The belt tensioner of an unmanned helicopter swings on an upright pin, 4 mm in diameter, held at both ends inside the thin chassis side. This part holds one end. Datum: the pin's axis, and the inner face of the side.

- Pin: 5.9 mm in from the side's face. It must not turn or creep out.
- Side: a 1.6 mm laminate skin with a 3 mm aluminium plate outside. M3 x 12 screws come through both, at 34.5, 21.5 and 6.5 mm behind the pin and 7.5 mm ahead of it.
- Height: the screws lie 18.75 mm from the belt's middle. The swinging parts end at 15.1 mm, and the chassis leaves room to 26 mm.
- Load: 30 N from the pin, across its axis, with vibration.
- Needed: 300 a year.

Laminate of 1.6 mm can't hold threads or a pin, so this part gives both a metal seat and spreads the load along the skin. It is a bar, 50 mm long, milled from 6061-T6, with its screw holes tapped in a jig.

The screws use 4.6 mm in plate and skin, which leaves 7.4 mm. The bar is 7.5 mm deep at the two rear screws, so the whole thread is used. Round the pin it is 10 mm deep, which leaves 2.1 mm of wall beyond the hole.

The pin's hole is 3.98 mm, a light press fit that stops turning and creep. With 30 N on it, the bar is loaded far below its strength. Its height of 7 mm, centred on the screws, begins 15.25 mm from the belt's middle and so clears the swinging parts by 0.15 mm.

CAD program (OpenSCAD, mm):

```openscad
// Pivot bar. Takes four screws of the tensioner plate, and one end of the arm's pin.
//
// x runs forward from the rotor's mast, so the pin's axis is at x = -118.5; y = 0 is the inner face of the side, and z = 0 the height of the screws.

$fn = 96;

PIN_PRESS = 0.02;
CORNER = 3.5;  // inside corners of milled pockets
HALF = 48;  // outer faces of the side frames
SKIN = 1.6;
PIVOT = [-118.5, -40.5];
TENSIONER_SCREW_XS = [-153, -140, -125, -111];
BAR_H = 7;
BAR_DEPTH = 10;
PIVOT_PIN = 4;

SCREW = 3;
STEP_DEPTH = 7.5;  // the thinner end of the bar
ROUND = 2;  // outer corners
eps = 0.01;

// Points of an arc about c, from angle a to angle b.
function arc(c, r, a, b) =
    let (n = ceil(abs(b - a) * $fn / 360))
    [for (i = [0:n]) c + r * [cos(a + (b - a) * i / n), sin(a + (b - a) * i / n)]];

xs = TENSIONER_SCREW_XS;

module profile() {
    left = xs[0] - 4;
    right = xs[3] + 4;
    ramp_start = xs[1] + 5;
    ramp_end = xs[1] + 10;
    slope = atan2(BAR_DEPTH - STEP_DEPTH, ramp_end - ramp_start);

    polygon(concat(
        [[left, 0], [right, 0]],
        arc([right - ROUND, BAR_DEPTH - ROUND], ROUND, 0, 90),
        [[ramp_end, BAR_DEPTH]],
        arc([ramp_start - CORNER * tan(slope / 2), STEP_DEPTH + CORNER], CORNER, 270 + slope, 270),
        arc([left + ROUND, STEP_DEPTH - ROUND], ROUND, 90, 180)
    ));
}

difference() {
    linear_extrude(BAR_H, center = true)
        profile();

    for (x = xs)
        translate([x, -eps, 0])
            rotate([-90, 0, 0])
                cylinder(d = SCREW, h = BAR_DEPTH + 2 * eps);

    translate([PIVOT[0], PIVOT[1] + HALF - SKIN, 0])
        cylinder(d = PIVOT_PIN - PIN_PRESS, h = BAR_H + 2 * eps, center = true);
}
```
